Body of a small robot joint; 2,000 a year, indoors, 60 mm across at most. Datum: front face, measuring rearward.

- Front plate: 43 mm spigot, 1.1 long; M2 screws on a 47 mm circle at 0, 30, 45 and 60 degrees in each quarter.
- Stator: 43 mm, from 4.4 to 10.4, runs warm; end turns 2 mm further, within 40 mm diameter.
- Bearing: 21 mm, from 10.9 to 14.9, must slide; 1 mm wave spring behind.
- Brake magnet: 46.5 outside, 25.6 inside, from 14.1 to 17.8. Its ears seat at 16.8, with M2 holes on a 43 mm circle at 37.5 degrees in each quarter. 3 mm tips stand 0.7 forward of it, on a 40 mm circle at 56.5 degrees.
- 46 mm boards behind; cover joint at 25.7, where a 0.3 mm gap stays open; the cover starts at 26.0, with a 48.3 mm socket 2 mm deep.
- Five motor leads at 180 degrees, 19.6 mm out; their plug, 9.1 x 1.3 mm, must pass too.
- Eight M2 side screws at 2.5, every 45 degrees from 22.5.

Torque: 0.35 N m.

At 0.35 N m, fits and heat decide this part. I turn it from 7075 bar in two set-ups and mill both ends; the alloy suits short M2 threads.

The wall is at least 3.5 mm round the stator, to take its heat, and 1.7 mm round the boards. The front 5.5 mm grows from 50 to 52 mm across. The side holes are drilled 3.2 mm deep, which leaves 1.3 mm to the stator's bore; at 50 mm it would be 0.3.

One bulkhead, 1.2 mm thick, separates motor and brake. It clears the magnet by 0.1 mm and the end turns by 0.4. The bearing's boss stands through it, 24 mm outside, so it fits inside the magnet with 0.8 mm to spare. Its bore is 21.01 mm, so the bearing slides.

Four 4.8 mm posts carry the brake's ears, and shallow 3.2 mm holes take its tips. A slot 10 mm long lets the motor leads through. At the rear a thin tongue enters the cover.

The model, in build123d:

```python
"""Housing.

Names in _z are heights above the joint's rear face, with the front face at 40.
The solid's origin is on the front face and +Z points forward, so the brief's depths are negative here.
Angles run anticlockwise, seen from the front.
"""

from math import cos, dist, radians, sin
from build123d import *

body_d = 50
flange_d = 52
seam_z = 14.3
rim_z = 34.5
plate_z = 40
lead_in = 0.3
edge = 0.2
gear_play = 0.01  # the bearing's sliding seat
pitch = {2: 0.4, 2.5: 0.45, 3: 0.5}
clearance = {2: 2.2, 3: 3.2}


def around(count, first=0):
    return [first + 360 * k / count for k in range(count)]


def polar(radius, angles):
    return [(radius * cos(radians(a)), radius * sin(radians(a))) for a in angles]


bolt_r = 23.5
sunk_angles = around(4)
proud_angles = around(4, 45)
flange_angles = sorted(around(4, 30) + around(4, 60))
rim_thread_l = 5.2
side_angles = around(8, 22.5)
side_z = 37.5
side_thread_l = 2.4  # blind M2 for a link's cover, depth
room_d = 46.6
lap_d = 48.3
lap_h = 2
lap_play = 0.15
post_r = 21.5
post_angles = around(4, 37.5)
post_d = 4.8
pocket_corner_r = 2.2
board_t = 1
standoff_h = 4
encoder_standoff_h = 5
brake_standoff_h = 6
interface_z = 4.2
drive_z = interface_z + board_t + standoff_h
encoder_z = drive_z + board_t + encoder_standoff_h
brake_z = encoder_z + board_t + brake_standoff_h
brake_h = 3.7
mount_ear_t = 1
post_z = brake_z + mount_ear_t
post_thread_l = 3.6
brake_r = 20
brake_angles = [a + 19 for a in post_angles]
sleeve_tip_l = 0.7  # stands out of the brake's back and clocks it in the housing
bearing_d = 21
bearing_w = 4
rear_seat_d = bearing_d + gear_play
shoulder_z = 40.1
front_bearing_z = shoulder_z - bearing_w
rotor_l = 7
rotor_z = front_bearing_z - rotor_l
rear_bearing_z = rotor_z - bearing_w
wave_h = 1
wave_z = rear_bearing_z - wave_h
wave_seat_d = 17.6
bearing_boss_d = 24
bulkhead_z = brake_z + brake_h + 0.1
bulkhead_t = 1.2
stator_d = 43
stator_h = 6
stator_z = rotor_z + (rotor_l - stator_h) / 2
stator_seat_d = 40.6
lead_r = 19.6
lead_slot_w = 2
lead_slot_l = 8  # the motor's plug passes through
motor_lead_angle = 180


def corners(points):
    """(radius, height) points; a third number chamfers that corner."""
    out = []
    for k, (r, z, *cut) in enumerate(points):
        if not cut:
            out.append((r, z))
            continue
        for other in (points[k - 1], points[(k + 1) % len(points)]):
            share = cut[0] / dist((r, z), other[:2])
            out.append((r + (other[0] - r) * share, z + (other[1] - z) * share))
    return out


def half_section(points, base=0):
    """The sketch to revolve, with the piece's origin at height base."""
    with BuildSketch(Plane.XZ) as sketch:
        Polygon(*[(r, z - base) for r, z in corners(points)], align=None)
    return sketch.sketch


def ring_section(bore, outside, z0, z1, cut=0):
    box = [(bore / 2, z0), (outside / 2, z0), (outside / 2, z1), (bore / 2, z1)]
    return [(*p, cut) if cut else p for p in box]


def facing(z, up=True):
    """A work plane at height z that looks up or down."""
    return Plane((0, 0, z), x_dir=(1, 0, 0), z_dir=(0, 0, 1 if up else -1))


def places(points, z, up=True):
    return Locations(*[facing(z, up).shift_origin((x, y, z)) for x, y in points])


def tap_drill_l(thread, length):
    return length + 2 * pitch[thread]


def tapped(thread, length, drilled=None):
    """A thread of that length and its tap drill, at the current places."""
    CounterSinkHole(thread / 2, thread / 2 + 0.1, length, counter_sink_angle=90)
    Hole((thread - pitch[thread]) / 2, drilled or tap_drill_l(thread, length))


bulkhead_top_z = bulkhead_z + bulkhead_t
rear_boss_z = rotor_z - edge
housing_section = [
    (room_d / 2, seam_z - lap_h, lead_in), ((lap_d - lap_play) / 2, seam_z - lap_h, lead_in), ((lap_d - lap_play) / 2, seam_z),
    (body_d / 2, seam_z, 0.1), (body_d / 2, rim_z), (flange_d / 2, rim_z, lead_in), (flange_d / 2, plate_z, edge),
    (stator_d / 2, plate_z, lead_in), (stator_d / 2, stator_z), (stator_seat_d / 2, stator_z), (stator_seat_d / 2, rear_boss_z),
    (rear_seat_d / 2, rear_boss_z, lead_in), (rear_seat_d / 2, wave_z), (wave_seat_d / 2, wave_z), (wave_seat_d / 2, post_z), (room_d / 2, post_z)]


def post_pocket():
    """The round room, less the four posts on which the brake's ears lie."""
    with BuildSketch() as sketch:
        Circle(room_d / 2)
        with PolarLocations(post_r, len(post_angles), post_angles[0]):
            Circle(post_d / 2, mode=Mode.SUBTRACT)
        fillet(sketch.vertices().filter_by(lambda v: abs(dist((v.X, v.Y), (0, 0)) - room_d / 2) < 0.01 and abs(v.Y) > 1), pocket_corner_r)
    return sketch.sketch


with BuildPart() as housing:
    revolve(half_section(housing_section, plate_z), Axis.Z)
    # room for the end turns, round the rear bearing's boss
    revolve(half_section(ring_section(bearing_boss_d, stator_seat_d, bulkhead_top_z, rear_boss_z), plate_z), Axis.Z, mode=Mode.SUBTRACT)
    # room for the brake's magnet, round the same boss
    with BuildSketch(facing(post_z - plate_z)):
        add(post_pocket())
        Circle(bearing_boss_d / 2, mode=Mode.SUBTRACT)
    extrude(amount=bulkhead_z - post_z, mode=Mode.SUBTRACT)
    with BuildSketch(facing(bulkhead_z - plate_z)):
        with Locations(*polar(lead_r, [motor_lead_angle])):
            SlotCenterToCenter(lead_slot_l, lead_slot_w, rotation=motor_lead_angle + 90)
    extrude(amount=stator_z - bulkhead_z, mode=Mode.SUBTRACT)
    with places(polar(bolt_r, sunk_angles + proud_angles + flange_angles), 0):
        tapped(2, rim_thread_l)
    with places(polar(post_r, post_angles), post_z - plate_z, up=False):
        tapped(2, post_thread_l)
    with places(polar(brake_r, brake_angles), bulkhead_z - plate_z, up=False):
        Hole(clearance[3] / 2, sleeve_tip_l)
    with Locations(*[Rot(0, 0, a) * Pos(flange_d / 2, 0, side_z - plate_z) * Rot(0, 90, 0) for a in side_angles]):
        Hole(2 / 2, side_thread_l)
        Hole((2 - pitch[2]) / 2, tap_drill_l(2, side_thread_l))

result = housing.part
```
